- Carries the focusing lens of a CO2 laser cutter, joins barrel to nozzle, and feeds air in below the lens.
- Datum: the upper end face, which clamps against a bracket under the barrel.
- Above: the barrel's M22 x 1 spigot enters 8.5 mm.
- Lens: 20 mm diameter, 2 mm thick, lower face 20 mm below the datum. It is held from above by a seal of 17 mm bore and 1.5 mm section and a ring nut M22 x 1, 5 mm long.
- The beam is up to 14 mm wide at the lens.
- Below: the nozzle's shoulder sits 46.5 mm below the datum; its M16 x 1 thread enters 8 mm.
- Air: 0.5 bar through an M5 fitting with 5 mm of thread and a 9 mm shoulder, 30.5 mm below the datum.
- The lens is taken out often for cleaning.
- 150 a year.

Everything here shares the beam's axis, so the cell is turned from 6061-T6 bar. Lens seat and threads then run true to each other. It is anodised afterwards.

From the top, an M22 x 1 bore takes both the lens's ring nut and the barrel. It ends in a 21 mm pocket, 2 mm deep, for the 20 mm lens. The lens rests on a ledge whose bore is 15 mm: it supports 2.5 mm of rim and passes the 14 mm beam.

Below the ledge, the 15 mm bore is the air chamber, and then M16 x 1 takes the nozzle. Nothing seals the ledge, so the air acts out to the middle of the seal, 18.5 mm across: at 0.5 bar it lifts the lens with 0.05 x 269 mm² = 13 N. It pushes against the seal and ring nut, which is why they sit above.

The outside is 30 mm in diameter. At the air port that leaves a 7.5 mm wall for the fitting's 5 mm thread, so the fitting stays out of the beam. Against the round surface, though, the fitting's flat shoulder would stand 0.7 mm off at its sides and couldn't seal. So the port has a spot face 10 mm across and 0.9 mm deep; the 6.6 mm of wall that remains still holds the thread.

CAD program (FreeCAD, mm):

```python
"""Lens cell. z = 0 is the lower end face, where the nozzle's shoulder sits; the datum, the upper end face, is at z = 46.5."""

import FreeCAD as App
import Part
from FreeCAD import Vector

X = Vector(1, 0, 0)
SHEET = 1.5
BED_Z = 800
FOCAL = 63.5
LENS_T = 2
LENS_Z = BED_Z + FOCAL - LENS_T / 2
BARREL_UNDER = 884
CELL_D = 30
CELL_UNDER = 836
CELL_THREAD = 22
NOZZLE_THREAD = 16
AIR_Z = 852


def turned(profile):
    """A profile of (diameter, z) revolved about z."""
    points = [Vector(-d / 2, 0, z) for d, z in profile]
    face = Part.Face(Part.makePolygon(points + points[:1]))
    return face.revolve(Vector(0, 0, 0), Vector(0, 0, 1), 360)


SPIGOT = 10
CELL_L, CELL_SEAT = BARREL_UNDER - SHEET - CELL_UNDER, LENS_Z - CELL_UNDER
CELL_PROFILE = [(NOZZLE_THREAD, 0), (CELL_D - 3, 0), (CELL_D, 1.5), (CELL_D, CELL_L - 0.5), (CELL_D - 1, CELL_L), (CELL_THREAD, CELL_L), (CELL_THREAD, CELL_SEAT + 2), (CELL_THREAD - 1, CELL_SEAT + 2),
                (CELL_THREAD - 1, CELL_SEAT), (NOZZLE_THREAD - 1, CELL_SEAT), (NOZZLE_THREAD - 1, SPIGOT), (NOZZLE_THREAD, SPIGOT)]

cell = turned(CELL_PROFILE)
cell = cell.cut(Part.makeCylinder(5 / 2, CELL_D, Vector(0, 0, AIR_Z - CELL_UNDER), X))
cell = cell.cut(Part.makeCylinder(10 / 2, CELL_D, Vector(CELL_D / 2 - 0.9, 0, AIR_Z - CELL_UNDER), X))  # spot face for the air fitting's shoulder

result = cell
Part.show(result)
```
